- Closes the outer side of a gear case on a tilting rotary table, 600 a year. It keeps chips and coolant off the greased tilt gears and comes off for service.
- Datum: the tilt axis, on the case's flat outer face. Millimetres.
- Opening to close: a circle of 45.5 radius about the axis, joined to an area from 56 in front to 70 behind and from 68 below to 11 above.
- Case face: ends at 53 radius over the top; it runs on well below and behind the opening.
- An 8 mm dowel turns with the tilt wheel at 21.5 radius. Its end lies 1.5 inside the face, and it must not be able to work out.
- An M12 lock bolt stands 86 below the axis. Its 24 mm washer must bear on the case itself, and the bolt is used daily with the cover on.
- No load but handling.

This is a flat lid with no load, so I laser cut it from 2 mm mild steel and paint it. It needs no bends.

The top follows a 49 mm radius about the tilt axis. That overlaps the opening by 3.5 mm and stays 4 mm inside the case's edge. Elsewhere the overlap is at least 2 mm.

The lock bolt sits at the lower edge, so I cut a scallop of 13.5 mm radius there. It clears the 24 mm washer by 1.5 mm all round, and the bolt clamps iron instead of sheet. About 4.5 mm of cover still lies between the scallop and the opening.

The sheet is left whole over the tilt wheel. The dowel can creep only 1.5 mm before it meets the cover, whatever the tilt.

Six M5 screws in 5.5 mm holes hold the cover, all placed outside the opening.

The model, in CadQuery:

```python
"""Case cover."""

from math import acos, atan2, cos, degrees, hypot, radians, sin
import cadquery as cq

AXIS_Z = 120  # height of the tilt axis
CLEAR = {4: 4.5, 5: 5.5, 6: 6.6, 8: 9, 10: 11, 12: 13}
UPRIGHT_R = 53
COVER_T, COVER_SCREWS = 2, [(-45, 44), (40, 44), (79, 60), (79, 122), (42, 149), (-45, 95)]
LOCK_R = 86


def polar(r, angle, about=(0, 0)):
    return about[0] + r * cos(radians(angle)), about[1] + r * sin(radians(angle))


def touch(point, r, side):
    """The angle at which a line from point (y, z) touches the circle r about the tilt axis."""
    y, z = point[0], point[1] - AXIS_Z
    return degrees(atan2(z, y) + side * acos(r / hypot(y, z)))


TILT_AXIS = (0, AXIS_Z)

r, corner, low = UPRIGHT_R - 4, (-60, 38), (86, 38)
front, crown, back = (polar(r, a, TILT_AXIS) for a in (touch(corner, r, -1), 100, touch((low[0], 136), r, 1)))
cover = (
    cq.Workplane("XY")
    .moveTo(*back)
    .lineTo(low[0], 136)
    .lineTo(*low)
    .lineTo(*corner)
    .lineTo(*front)
    .threePointArc(crown, back)
    .close()
    .extrude(COVER_T)
    .edges("|Z")
    .edges("<Y or >X")
    .fillet(8)
)
cover = cover.cut(cq.Workplane("XY").center(0, AXIS_Z - LOCK_R).circle(13.5).extrude(COVER_T))
cover = cover.cut(cq.Workplane("XY").pushPoints(COVER_SCREWS).circle(CLEAR[5] / 2).extrude(COVER_T))

result = cover
```
